- The core of a robot's level forearm, which carries a cannon that people hang on.
- Datum: the elbow, where its axis meets that of the upper arm. The upper arm is a 40 × 40 × 2 mm square steel tube rising to the rear at 53° above level.
- The part ends 245 mm ahead of the elbow, at a 6 mm steel end plate.
- Two sleeves, 30 mm in outside diameter, cross it level from side to side, 78 and 148 mm ahead of the elbow. They hold the cannon's bars.
- Load: 500 N down, 224 mm ahead of the elbow and 181 mm to the side.
- A closed plastic shell slides on over it from the front, through a round 56 mm hole.
- Damp. 400 a year.

The load both bends and twists the arm. At the elbow it gives 500 × 0.224 = 112 N m of bending and 500 × 0.181 = 91 N m of torsion. A 40 × 40 × 2 square tube in S235 sees 31 MPa from the first and 16 MPa in shear from the second.

Its size is really set by the shell. With rounded corners the tube measures about 53 mm across the diagonal and just passes the 56 mm hole; a 50 mm tube would not. It also matches the upper arm.

The two tubes meet at a mitre of 26.5°, half the turn between them, so their cut faces coincide and can be welded all round. The front end is sawn square for its plate.

Two 30 mm holes go through both side walls. The sleeves are welded in at each wall, so the bars' load enters both sides of the tube.

The part in build123d (millimetres):

```python
"""Forearm tube. The origin is the elbow; +z runs forward along the tube, and +y is up.
The y and z in the constants are the robot's own: y to the rear, z up."""

import math
from build123d import *

ROTO_WALL = 5
SHOULDER_AT = (283, 1050)
ARM_SLANT = 37  # from upright
FOREARM_Z = 706
FIST_Y = -232
TUBE, TUBE_WALL = 40, 2  # square tube of chassis, seat frame and arms
FIST_PLATE_THICK = 6
CANNON_BAR_Y = (-54, -124)
CANNON_SLEEVE = (30, 24.2)
UP = (0, 0, 1)
LEFT = (1, 0, 0)
REAR = (0, 1, 0)
ON_END = (Align.CENTER, Align.CENTER, Align.MIN)


def at(x, y, z, way=UP):
    """A place whose z axis points the given way."""
    return Plane((x, y, z), x_dir=REAR if way[0] else LEFT, z_dir=way).location


def outline(corners, radius=0, inset=0):
    """A flat face on an anticlockwise outline with rounded corners; a corner's third value is its own radius."""
    edges, ends = [], []
    for before, corner, after in zip([corners[-1], *corners[:-1]], corners, [*corners[1:], corners[0]]):
        point = Vector(corner[:2])
        come, go = (point - Vector(before[:2])).normalized(), (Vector(after[:2]) - point).normalized()
        left = Vector(-come.Y - go.Y, come.X + go.X)
        point += left * (inset / (1 + come.dot(go)))
        turn = math.atan2(come.cross(go).Z, come.dot(go))
        r = corner[2] if len(corner) > 2 else radius
        r = max(r - math.copysign(1, turn) * inset, 0) if r else 0
        reach = r * math.tan(abs(turn) / 2)
        ends.append((point - come * reach, point + go * reach))
        if reach > 1e-6:
            edges.append(Edge.make_tangent_arc(ends[-1][0], come, ends[-1][1]))
    edges += [Edge.make_line(a[1], b[0]) for a, b in zip(ends, [*ends[1:], ends[0]]) if (a[1] - b[0]).length > 1e-6]
    face = Face(Wire(edges))
    return face if face.normal_at().Z > 0 else -face


def oblong(width, height, x=0, y=0):
    return [(x - width / 2, y - height / 2), (x + width / 2, y - height / 2), (x + width / 2, y + height / 2), (x - width / 2, y + height / 2)]


def polar(radius, angle, x=0, y=0):
    return x + radius * math.cos(math.radians(angle)), y + radius * math.sin(math.radians(angle))


def down_arm(length, aside=0):
    """(y, z) on the upper arm: so far down from the shoulder, so far to the rear of its middle line."""
    return polar(aside, -ARM_SLANT, *polar(length, -90 - ARM_SLANT, *SHOULDER_AT))


def box_section(width, height, wall):
    return Face(outline(oblong(width, height), 2 * wall).outer_wire(), [outline(oblong(width, height), 2 * wall, wall).outer_wire()])


def drill(diameter, seats, depth=10):
    """Holes in the piece being built, from each seat down its z axis."""
    with Locations(*(seat * Pos(0, 0, -depth) for seat in seats)):
        Cylinder(diameter / 2, depth + 4, align=ON_END, mode=Mode.SUBTRACT)


def length_of(section, length, *holes):
    """Tube or bar along z; each hole is (diameter, z, the way it is drilled from[, depth])."""
    with BuildPart() as piece:
        extrude(section, length, UP)
        for diameter, z, way, *depth in holes:
            drill(diameter, [at(40 * way[0], 40 * way[1], z, way)], *depth or [80])
    return piece.part


ARM_LENGTH = (SHOULDER_AT[1] - FOREARM_Z) / math.cos(math.radians(ARM_SLANT))
ARM_MITRE = (90 - ARM_SLANT) / 2
ARM_CORNER_Y = down_arm(ARM_LENGTH)[0]
FIST_PLATE_Y = FIST_Y + ROTO_WALL + FIST_PLATE_THICK


def square_tube(length, *holes, size=TUBE, wall=TUBE_WALL):
    return length_of(box_section(size, size, wall), length, *holes)


def mitred_tube(length, joint_z, *holes):
    """Square tube that meets its neighbour at the elbow; the inside of the corner is toward +y."""
    lean, way = math.tan(math.radians(ARM_MITRE)), -1 if joint_z else 1
    with BuildPart() as tube:
        add(Pos(0, 0, 0 if joint_z else -TUBE) * square_tube(length + TUBE))
        split(bisect_by=Plane((0, 0, joint_z), z_dir=(0, -lean, way)))
        for diameter, z in holes:
            drill(diameter, [at(TUBE / 2, 0, z, LEFT)], TUBE + 1)
    return tube.part


result = mitred_tube(ARM_CORNER_Y - FIST_PLATE_Y, 0, *((CANNON_SLEEVE[0], ARM_CORNER_Y - y) for y in CANNON_BAR_Y))
```
